Side member of a spraying drone's centre frame, left and right, 40,000 a year. One part should serve both sides.

Datum: aircraft centre; x outboard, y rearward, z from arm level.
- Arm flanges: centred at (216, −245), pointing 43° forward of x, and (213, 83), 50° rearward. Each has a 68 mm spigot, 28 long; M6 screws ±28 across, ±33.5 high; a vertical M8 bolt 19 inside the face.
- Cross members, 40 × 80: end at x 196, centred at y −172 and 32; vertical M8 bolts at x 185, ±10 in y.
- Outer face, x 242: latch keepers, M5 at y −140 and 0, z ±14; data box, M4 at y −70, z ±12, lead between.
- Battery guide: 4.2 mm screws at y −70 ±22, z ±29.
- Locating pins from below: 8 mm, x 220, y −110 and −30.

Keep clear inside x 165. Each arm lifts 800 N, up to 960 mm out. Outdoors, crop chemicals.

So many interfaces at odd angles suit one aluminium casting, A380, with only the fits machined. It's a channel 88 mm high that opens toward the battery, so the core can withdraw.

The rear arm brings 800 N × 960 mm = 768 N m. Over screw rows 67 mm apart that is 5.7 kN on each lower M6, so the end walls are 8 mm thick to hold the threads. The web is 3.2 mm. The flanges are about 6 mm, so that 3.9 mm remains where the cross members' seats are milled into them.

Everything is symmetrical about arm level: turned over, the beam fits the other side. For that, the locating pins' hole and slot are cast into both the top and the bottom. The slot takes up tolerance between the pins. Powder coat protects the casting.

CAD program (build123d, mm):

```python
"""Side beam. A channel that opens toward the bay; turned over, it serves the other side."""

import math
from build123d import *

DRAFT = 1  # deg, in the cast hole and slot for the locating pins
PITCH = {3: 0.5, 4: 0.7, 5: 0.8, 6: 1, 8: 1.25, 10: 1.5}  # ISO metric coarse
CLEAR = {3: 3.4, 4: 4.5, 5: 5.5, 6: 6.6, 8: 9}  # ISO 273 medium
UP = (0, 0, 1)


def sin(degrees):
    return math.sin(math.radians(degrees))


def cos(degrees):
    return math.cos(math.radians(degrees))


def tan(degrees):
    return math.tan(math.radians(degrees))


def polar(radius, degrees):
    return radius * cos(degrees), radius * sin(degrees)


def corners(x, y):
    return [(x, y), (-x, y), (-x, -y), (x, -y)]


def facing(point, way):
    """A place at the point, with its z along way."""
    return Plane(tuple(point), z_dir=tuple(way)).location


def hole(at, along, d, depth, **more):
    return {"at": tuple(at), "along": tuple(along), "d": d, "depth": depth, **more}


def tapped(at, along, size, depth, through=False):
    """A coarse thread; a blind one is drilled three pitches deeper."""
    core = round(size - PITCH[size] + 0.01, 1)
    return hole(at, along, core, round(depth + (5 if through else 3) * PITCH[size], 1), tap=size, tap_depth=depth + through * 2 * PITCH[size])


ROTOR_X = 830
ROTOR_Y = 818
FRONT_SWEEP, REAR_SWEEP = 43, 50  # ahead of and behind the cross axis
FRONT_ARM, REAR_ARM = 840, 960  # rotor axis to the beam's end face
SPIGOT_D = 68
COLLAR_BOLTS = corners(28, 33.5)
STUB_BOLT_X, STUB_BOLT_HOLE = -19, 8.1  # an M8 bolt through beam, spigot and stub clocks and locks them
BEAM_X, BEAM_INNER, BEAM_GUSSET, BEAM_HALF, BEAM_WEB, BEAM_END_WALL = 242, 190, 166, 44, 3.2, 8
BEAM_ENDS = [(Vector(ROTOR_X, s * ROTOR_Y) - polar(arm, s * sweep), s * sweep) for s, arm, sweep in ((-1, FRONT_ARM, FRONT_SWEEP), (1, REAR_ARM, REAR_SWEEP))]
CROSS_Y = (-172, 32)
CROSS_X = 196
CROSS_WIDE = 40
CROSS_HIGH = 80
CROSS_BOLTS, CROSS_BOLT, BEAM_FLANGE = [(185, -10), (185, 10)], 8, 2  # the flanges are this much thicker beside the members' seats
CROSS_SEAT = (CROSS_WIDE / 2 + 4, CROSS_HIGH / 2 + 0.1, 5)  # half sizes and corner of a milled seat, with room for the member's coat
BAY_Y = -70
PAYLOAD_LATCH_Y = (BAY_Y - 70, BAY_Y + 70)
KEEPER_SCREW_Z = 14
RAIL_PINS = [(220, BAY_Y - 40), (220, BAY_Y + 40)]
RAIL_PIN_D = 8
GUIDE_SCREWS = corners(22, 29)
SIDE_BOX_SCREWS = (BAY_Y, 12)
BEAM_HOLES = [tapped((BEAM_X, y, s * KEEPER_SCREW_Z), (-1, 0, 0), 5, 9, True) for y in PAYLOAD_LATCH_Y for s in (1, -1)]
BEAM_HOLES += [hole((*tuple(point + polar(STUB_BOLT_X, heading))[:2], s * BEAM_HALF), (0, 0, -s), STUB_BOLT_HOLE, 8) for point, heading in BEAM_ENDS
               for s in (1, -1)]
BEAM_HOLES += [hole((BEAM_X, BAY_Y + y, z), (-1, 0, 0), CLEAR[4], BEAM_WEB + 1) for y, z in GUIDE_SCREWS]
BEAM_HOLES += [tapped((BEAM_X, BAY_Y, s * SIDE_BOX_SCREWS[1]), (-1, 0, 0), 4, 4, True)
               for s in (1, -1)] + [hole((BEAM_X, BAY_Y, 0), (-1, 0, 0), 6, BEAM_WEB + 1)]


def outline(*points, r=0):
    """A sketch through corners (u, v) or (u, v, radius)."""
    with BuildSketch() as sketch:
        face = Face(Wire.make_polygon([p[:2] for p in points]))
        add(face if face.normal_at().Z > 0 else -face)
        for u, v, *own in points:
            if radius := own[0] if own else r:
                fillet(sketch.vertices().sort_by_distance((u, v, 0))[0], radius)
    return sketch.sketch


def rect(u0, u1, v0, v1, r=0):
    return outline((u0, v0), (u1, v0), (u1, v1), (u0, v1), r=r)


def discs(d, *centres):
    with BuildSketch() as sketch:
        with Locations(*centres or [(0, 0)]):
            Circle(d / 2)
    return sketch.sketch


def link_outline(a, da, b, db):
    """Two circles and their common tangents."""
    way = math.degrees(math.atan2(b[1] - a[1], b[0] - a[0]))
    turn = math.degrees(math.acos((da - db) / 2 / math.dist(a, b)))
    on = lambda centre, d, angle: Vector(centre) + polar(d / 2, way + angle)
    with BuildSketch() as sketch:
        with BuildLine():
            ThreePointArc(on(a, da, turn), on(a, da, 180), on(a, da, -turn))
            Line(on(a, da, -turn), on(b, db, -turn))
            ThreePointArc(on(b, db, -turn), on(b, db, 0), on(b, db, turn))
            Line(on(b, db, turn), on(a, da, turn))
        make_face()
    return sketch.sketch


def pad(sketches, axis, start, end, draft=0, mode=Mode.ADD, at=Location()):
    """Extrudes along axis from start to end, narrowing by draft. Sketch axes: (y, z) on X, (x, z) on Y, (x, y) on Z."""
    plane, way = {"X": (Plane.YZ, 1), "Y": (Plane.XZ, -1), "Z": (Plane.XY, 1)}[axis]
    solids = []
    for face in (f for s in (sketches if isinstance(sketches, list) else [sketches]) for f in s.faces()):
        solid = extrude(face, abs(end - start), dir=UP, taper=draft, mode=Mode.PRIVATE).solid()
        if solid.center().Z * way * (end - start) < 0:
            solid = solid.mirror(Plane.XY)
        solids.append(at * plane.offset(way * start).location * solid)
    if mode != Mode.PRIVATE:
        add(solids, mode=mode)
    return Part(solids)


def pocket(sketches, axis, start, end, draft=0, at=Location()):
    return pad(sketches, axis, start, end, draft, Mode.SUBTRACT, at)


def prism(sketches, axis, start, end, draft=0, at=Location()):
    return pad(sketches, axis, start, end, draft, Mode.PRIVATE, at)


def spin(*points, mode=Mode.ADD, at=Location()):
    """Revolves the corners (radius, z) or (radius, z, fillet) about z."""
    return revolve(at * Plane.XZ.location * outline(*points).face(), Axis(Plane(at).origin, Plane(at).z_dir), mode=mode)


def drill(holes):
    """Drilled, reamed and tapped holes, with the drill's point."""
    tools = []
    for h in holes:
        r, wide = h["d"] / 2, h.get("tap", h.get("ream", h["d"])) / 2
        full = h.get("tap_depth", h["depth"])
        mouth = [(h["countersink"] / 2, -0.5), (h["countersink"] / 2, 0), (wide, h["countersink"] / 2 - wide)] if "countersink" in h else [(wide, -0.5)]
        points = [(0, -0.5), *mouth, (wide, full), (r, full), (r, h["depth"]), (0, h["depth"] + r / tan(59))]
        tools.append(spin(*dict.fromkeys(points), mode=Mode.PRIVATE, at=facing(h["at"], h["along"])))
    add(tools, mode=Mode.SUBTRACT)


def beam_end(k):
    """The end face's own frame: x points out along the arm."""
    point, heading = BEAM_ENDS[k]
    return Pos(point) * Rot(0, 0, heading)


def beam_corners(k, along, x_outer, inner):
    """Where a line across the arm, this far out from the end face, starts at x_outer and ends on the inner side."""
    point, heading = BEAM_ENDS[k]
    middle, across = point + polar(along, heading), Vector(polar(1, heading - math.copysign(90, heading)))
    return tuple(middle + across * ((x_outer - middle.X) / across.X))[:2], tuple(middle - across * inner)[:2]


def beam_room():
    (a, b), (c, d) = (beam_corners(k, -BEAM_END_WALL, BEAM_X - BEAM_WEB, 38.5) for k in (0, 1))
    high, start = CROSS_HIGH / 2 + (CROSS_X - 100) * tan(0.6), 100
    room = prism(rect(-300, 150, BEAM_FLANGE - high, high - BEAM_FLANGE), "X", start, BEAM_X - BEAM_WEB, 0.6)
    room &= prism(outline((start, b[1]), b, a, c, d, (start, d[1])), "Z", -50, 50)
    bosses = discs(12, *((y, s * KEEPER_SCREW_Z) for y in PAYLOAD_LATCH_Y for s in (1, -1)))
    return room - prism(bosses, "X", BEAM_X, BEAM_X - 9, 3)


def side_beam_casting():
    (a, b), (c, d) = (beam_corners(k, 0.9, BEAM_X + 2, 38.5) for k in (0, 1))
    front, rear = (beam_corners(k, -BEAM_END_WALL, BEAM_X, 38.5)[1] for k in (0, 1))
    plan = outline((*b, 3), a, c, (*d, 4), rear, (BEAM_GUSSET, rear[1] - 14, 6), (BEAM_GUSSET, CROSS_Y[1] - 21, 4), (BEAM_INNER, CROSS_Y[1] - 52, 20),
                   (BEAM_INNER, CROSS_Y[0] + 52, 20), (BEAM_GUSSET, CROSS_Y[0] + 21, 4), (BEAM_GUSSET, front[1] + 16, 6), front)
    with BuildPart() as beam:
        for side in (1, -1):
            pad(plan, "Z", 0, side * BEAM_HALF, 0.6)
        pocket(rect(-300, 150, -50, 50), "X", BEAM_X, BEAM_X + 10)
        add(beam_room(), mode=Mode.SUBTRACT)
        pocket(discs(CLEAR[CROSS_BOLT], *((x, at + y) for at in CROSS_Y for x, y in CROSS_BOLTS)), "Z", -50, 50)
        (x, y), d = RAIL_PINS[1], RAIL_PIN_D + 0.5
        for side in (1, -1):  # a hole and a slot for the rail's pins
            pocket([discs(d, RAIL_PINS[0]), link_outline((x, y - 1.5), d, (x, y + 1.5), d)], "Z", side * (BEAM_HALF - 8), side * BEAM_HALF, -DRAFT)
    return beam.part


with BuildPart() as beam:
    add(side_beam_casting())
    wide, high, corner = CROSS_SEAT
    pocket([rect(y - wide, y + wide, -high, high, corner) for y in CROSS_Y], "X", BEAM_GUSSET - 1, CROSS_X)
    for k in (0, 1):
        pocket(rect(-60, 60, -50, 50), "X", 0, 5, at=beam_end(k))
        pocket(discs(SPIGOT_D), "X", 0, -BEAM_END_WALL - 2, at=beam_end(k))
        drill([tapped((beam_end(k) * Pos(0, y, z)).position, (*polar(-1, BEAM_ENDS[k][1]), 0), 6, BEAM_END_WALL, True) for y, z in COLLAR_BOLTS])
    drill(BEAM_HOLES)

result = beam.part
```
